A coil spring keeps a rocking armature on its pivot edge. This part takes the spring's fixed end and passes the thrust to a steel frame.

1. The frame offers a flat face with one tapped M6 hole, which is the datum.
2. The centre of the spring's end lies 30.5 mm out from the face and 26 mm above the hole.
3. The spring pushes outward and down, 42° from square to the face, with up to 90 N. Its end must bear squarely.
4. The spring is 14 mm outside and 10.8 mm inside. A bought peg with a 5 mm shank and an 8.7 mm head centres it.
5. The thrust varies slightly at each operation, up to 200 times an hour, in dry, dusty air.
6. 3,000 are needed a year.

The spring's end sits well away from the screw and at an angle, which a bent strip can reach in one piece. I use 3 mm DC01, 20 mm wide, laser-cut, bent twice and zinc-plated. The foot lies on the frame, a shelf runs straight out from it, and the end turns up 48° to stand square to the spring.

The highest bending is where the foot leaves the screw's washer. There 90 N causes about 3.1 N m, and 3,100 / (20 × 3² / 6) is about 103 N/mm², below the steel's yield.

The inside radii equal the thickness. The edges of the 6.6 mm screw hole and the 5.1 mm peg hole lie 8.2 mm and 7.6 mm from where the bends begin. That is over twice the thickness, which keeps them round, so both are laser-cut in the blank.

CAD program (FreeCAD, mm):

```python
"""Pivot bracket.

The frame's face is at x = 8, with x outward and z up; the axis of its tapped hole is at y = 0, z = 47.
"""

from math import cos, radians, sin, sqrt
import FreeCAD as App
import Part
from FreeCAD import Vector

SIDES = (-1, 1)
YOKE_T = 8
PRISM_T = 6
PIVOT_Z = 86
PRISM_R, EDGE_R = 0.5, 1.5  # radii of the pivot edge and of the armature's bend that rocks on it
NEST = PRISM_R + (EDGE_R - PRISM_R) / sqrt(2)
PIVOT_X = YOKE_T + PRISM_T - NEST
SPLAY = 7
SADDLE_T = 2
PUSH_Z, PUSH_ANGLE, PUSH_FROM = 7.5, 35, 10  # the pivot springs push above the edge, and so open the armature
PERCH_T, PERCH_W, PERCH_FOOT, PERCH_BOLT, PERCH_Z = 3, 20, 38, 47, 63
SPRINGS = {  # wire, outside, active coils, free and fitted length
    "Pivot spring": (1.6, 14, 5, 32, 20),
}
X, Y, Z = Vector(1, 0, 0), Vector(0, 1, 0), Vector(0, 0, 1)
ARM_ON_WEB = App.Placement(Vector(PIVOT_X, 0, PIVOT_Z), App.Rotation(Y, SPLAY))
PUSH_ON_ARM = App.Placement(
    Vector(EDGE_R + SADDLE_T / 2, 0, PUSH_Z), App.Rotation(Y, 90 + PUSH_ANGLE)
) * App.Placement(Z * PUSH_FROM, App.Rotation())
PERCH_ON_WEB = ARM_ON_WEB * PUSH_ON_ARM * App.Placement(Z * SPRINGS["Pivot spring"][4], App.Rotation())


def toward(p, angle, length):
    return p + Vector(length * cos(radians(angle)), 0, length * sin(radians(angle)))


def bent(t, r, width, *points):
    """A bent strip along its middle line in the side view; r is the inside radius."""
    rims, bends = ([], []), []
    ways = [(b - a).normalize() for a, b in zip(points, points[1:])]
    for at, a, b in zip(points, ways[:1] + ways, ways + ways[-1:]):
        across = (a + b).cross(Y) * (t / 2 / (1 + a.dot(b)))
        for s, rim in zip(SIDES, rims):
            corner = at + across * s
            rim.append(corner)
            turn = s * b.dot(across)
            if abs(turn) > 1e-6:
                bends.append((corner, r if turn > 0 else r + t))
    face = Part.Face(Part.makePolygon(rims[0] + rims[1][::-1] + rims[0][:1]))
    strip = face.translated(Y * (-width / 2)).extrude(Y * width)
    for corner, radius in bends:
        strip = strip.makeFillet(radius, [e for e in strip.Edges if (e.CenterOfMass - corner).Length < 1e-3])
    return strip


t, x = PERCH_T, YOKE_T + PERCH_T / 2
seat, slope = PERCH_ON_WEB.multVec(Z * (t / 2)), 90 - PUSH_ANGLE - SPLAY
knee = toward(seat, slope, (PERCH_Z - seat.z) / sin(radians(slope)))
p = bent(t, t, PERCH_W, Vector(x, 0, PERCH_FOOT), Vector(x, 0, PERCH_Z), knee, toward(seat, slope, 9))
p = p.cut(Part.makeCylinder(6.6 / 2, 3 * t, Vector(YOKE_T - t, 0, PERCH_BOLT), X))
p = p.cut(Part.makeCylinder(5.1 / 2, 3 * t, Z * -t).transformed(PERCH_ON_WEB.toMatrix()))

result = p
Part.show(result)
```
